Four screws wedge a boring rig between the walls of a sewer. Each stands still in a block on the rig's end shoe, while a nut in the frame is turned by spanner.

- Datum: the block's face. Its socket is 38 mm deep and 36.2 mm wide, and two M12 bolts enter it from opposite sides, 17 mm deep in the socket.
- The nut has a Tr 36 x 6 thread, 76 mm long. Its near face moves between 12 and 190 mm from the block, and at least 70 mm of thread must stay engaged.
- Behind the nut is a 49 mm bore. The screw must not be able to leave the nut.
- Thrust: 65 kN when braced, 88 kN at worst. Weight and drilling torque add 4.2 kN sideways.
- It must hold without oil pressure, in grit and water.
- 20 a year.

At the longest reach the tail is level with the nut's end: 190 + 76 + 38 = 304 mm. The thread stops 12 mm short of the block, where the nut stops too, and that last stretch is a 28.6 mm relief for the threading tool.

The plain 36 mm end stands on the socket's floor, so thrust goes through its face. A 13.5 mm cross hole takes the two bolts, which stop it turning and let it draw the shoe in. An M12 thread in the tail holds a washer wider than the nut's bore, so the screw cannot run out.

At 88 kN the cross hole's section carries 88,000 / 543 = 162 MPa. With bending, I estimate up to about 720 MPa in the thread, just under yield and still to be tested. That calls for quenched and tempered 42CrMo4. The screw is turned, and phosphated to hold grease. The 6 mm pitch has a lead angle of 3.3 degrees and locks itself.

The model, in build123d:

```python
"""Brace screw. The origin is on its tail, with z toward the block, whose face lies at z = 266."""

import math
from build123d import *

SPAN = 1500
BRACE_RESERVE = 18
PITCH = {6: 1, 8: 1.25, 10: 1.5, 12: 1.75, 16: 2, 20: 2.5}  # ISO metric coarse threads
G14, G38, G12, G34 = 13.157, 16.662, 20.955, 26.441  # ISO 228 pipe threads
PITCH |= {G14: 1.337, G38: 1.337, G12: 1.814, G34: 1.814}
TAP_DRILL = {6: 5, 8: 6.8, 10: 8.5, 12: 10.2, 16: 14, 20: 17.5, G14: 11.8, G38: 15.25, G12: 19, G34: 24.5}
BLOCK_FACE = -62
BLOCK_SOCKET = 38
BLOCK_PIN = 17
BEAM_L = 980
TR_D = 36
TR_PITCH = 6
TR_DEPTH = 3.5
TR_ROOT = 1.9
TR_ANGLE = 30
NUT_SEAT = 50
BRACE_X = BEAM_L / 2 - NUT_SEAT
SCREW_L = SPAN / 2 + BLOCK_FACE + BLOCK_SOCKET - BRACE_X + BRACE_RESERVE
SCREW_RELIEF = 12
SCREW_CHAMFER = 4
SCREW_PIN_D = 13.5
STOP_THREAD = 24
UP, DOWN = (Align.CENTER, Align.CENTER, Align.MIN), (Align.CENTER, Align.CENTER, Align.MAX)


def facing(point, z_dir, x_dir=None):
    return Plane(origin=point, x_dir=x_dir, z_dir=z_dir).location


def drilled_depth(d, depth):
    return depth + math.ceil(3 * PITCH[d])


def tapped(d, depth):
    """A blind tapped hole at each current location."""
    Cylinder(d / 2, depth, align=DOWN, mode=Mode.SUBTRACT)
    Cylinder(TAP_DRILL[d] / 2, drilled_depth(d, depth), align=DOWN, mode=Mode.SUBTRACT)


def chamfered(corners):
    """A turned profile of (diameter, z) corners, each with its chamfer as an optional third value, as plain (diameter, z) points."""
    points = []
    for k, (d, z, *edge) in enumerate(corners):
        if not edge:
            points.append((d, z))
            continue
        for d1, z1, *_ in (corners[k - 1], corners[(k + 1) % len(corners)]):
            share = edge[0] / math.hypot((d1 - d) / 2, z1 - z)
            points.append((d + (d1 - d) * share, z + (z1 - z) * share))
    return points


def section(corners):
    """The half section of a turned piece."""
    with BuildSketch(Plane.XZ) as half:
        with BuildLine():
            Polyline(*[(d / 2, z) for d, z in chamfered(corners)], close=True)
        make_face()
    return half.sketch


def trapezoid_turn(root_r, mouth_r, root_w):
    """One right-handed turn of a thread's groove."""
    mouth_w = root_w + 2 * abs(mouth_r - root_r) * math.tan(math.radians(TR_ANGLE / 2))
    with BuildPart() as turn:
        with BuildLine():
            Helix(TR_PITCH, TR_PITCH, root_r)
        with BuildSketch(Plane.XZ):
            with BuildLine():
                Polyline((root_r, -root_w / 2), (mouth_r, -mouth_w / 2), (mouth_r, mouth_w / 2), (root_r, root_w / 2), close=True)
            make_face()
        sweep(path=Helix(TR_PITCH, TR_PITCH, root_r, mode=Mode.PRIVATE), is_frenet=True)
    return turn.part


THREAD_L = SCREW_L - BLOCK_SOCKET - SCREW_RELIEF
SCREW_CORE = TR_D - 2 * TR_DEPTH
SCREW_PIN_Z = SCREW_L - BLOCK_SOCKET + BLOCK_PIN
SCREW_NECK = SCREW_CORE - 0.4

turn = trapezoid_turn(SCREW_CORE / 2, TR_D / 2 + 0.5, TR_ROOT)
with BuildPart() as screw:
    Cylinder(TR_D / 2, THREAD_L, align=UP, rotation=(0, 0, 90))
    chamfer(screw.edges().sort_by(Axis.Z)[0], SCREW_CHAMFER)
    for k in range(-1, math.ceil(THREAD_L / TR_PITCH) + 1):
        with Locations((0, 0, k * TR_PITCH)):
            add(turn, mode=Mode.SUBTRACT)
    revolve(section([(0, THREAD_L), (SCREW_NECK, THREAD_L), (SCREW_NECK, THREAD_L + SCREW_RELIEF), (TR_D, THREAD_L + SCREW_RELIEF), (TR_D, SCREW_L, SCREW_CHAMFER), (0, SCREW_L)]))
    with Locations(facing((0, 0, SCREW_PIN_Z), (0, 1, 0))):
        Hole(SCREW_PIN_D / 2)
    with Locations(Rot(180, 0, 0)):
        tapped(12, STOP_THREAD)

result = screw.part
```
